Under each side tube of a climbing robot, two screws from above need something to pull against, and the deck's edge needs a support. One piece should do both.

Take the datum midway between the two screws, on the tube's underside. An M3 screw from a cross member arrives at y = −18 mm, and an M4 screw from the carrying handle at y = +18 mm. The deck's underside is level with the tube's, and its M3 edge screw comes down at x = 19.5 mm, y = 0. The deck ends at x = 26 mm. On the other side the wheel rail's face stands at x = −5 mm. A screw head 5.7 mm across stands 1.65 mm out of that face at y = −11 mm, its centre 7 mm below the datum.

Someone may lift the robot by one handle with the tether hanging: 50 N, shared by two M4 screws. The robot then hangs on its side, so the pull comes sideways on the grip, 55 mm above the top of the 10 mm wide tube. Two of the four places per robot are mirror images. It works outdoors; 40 a year.

Three screws in a triangle with nothing to hold a nut: a flat T with threaded holes answers that. It is laser-cut from 4 mm 6061 sheet, then drilled and tapped. Four millimetres give the M4 screw nearly six turns. The sideways pull tips the handle about the tube's edge, 5 mm from the screws, so each takes 50 × 55 / 5 / 2 = 275 N. The threads bear about 3 kN, which is ample. The screw head on the rail clears the T's underside by only 0.15 mm, so the sheet must not measure over 4.1 mm.

The arms are 9 mm wide with round ends. That leaves 0.5 mm to the rail's face, and the outer end stops 2 mm inside the deck's edge. The inner corners have a 3 mm radius, since the deck's edge bends the T's stem there.

Both faces are plain and the threads go right through. The piece can therefore be turned over for the mirrored places, so one shape serves all four.

The part in OpenSCAD (millimetres):

```openscad
// Handle link. z = 0 is its lower face, 4 mm below the tube's underside.

$fn = 96;

rail_x = 104;
rail_t = 5;
rail_gap = 50;
outer_x = rail_x + rail_t + rail_gap;
side_tube_w = 10;
side_tube_x = outer_x + rail_t + side_tube_w / 2;
cross_y = 70;
link_t = 4;
link_w = 9;
bumper_screw_x = 188.5;
handle_screw_y = 106;
fillet_r = 3;
eps = 0.01;

handle_link_y = (cross_y + handle_screw_y) / 2;
// x, y, diameter
handle_link_holes = [
    [0, cross_y - handle_link_y, 3],
    [0, handle_screw_y - handle_link_y, 4],
    [bumper_screw_x - side_tube_x, 0, 3]
];

// A strip with round ends about two points.
module strap(a, b, width) {
    hull()
        for (p = [a, b])
            translate([p[0], p[1]])
                circle(d = width);
}

module plan() {
    // Rounds the two inner corners where the straps meet.
    offset(r = -fillet_r)
        offset(delta = fillet_r)
            union() {
                strap(handle_link_holes[0], handle_link_holes[1], link_w);
                strap([0, 0], handle_link_holes[2], link_w);
            }
}

module link() {
    difference() {
        linear_extrude(height = link_t)
            plan();
        for (h = handle_link_holes)
            translate([h[0], h[1], -eps])
                cylinder(d = h[2], h = link_t + 2 * eps);
    }
}

link();
```
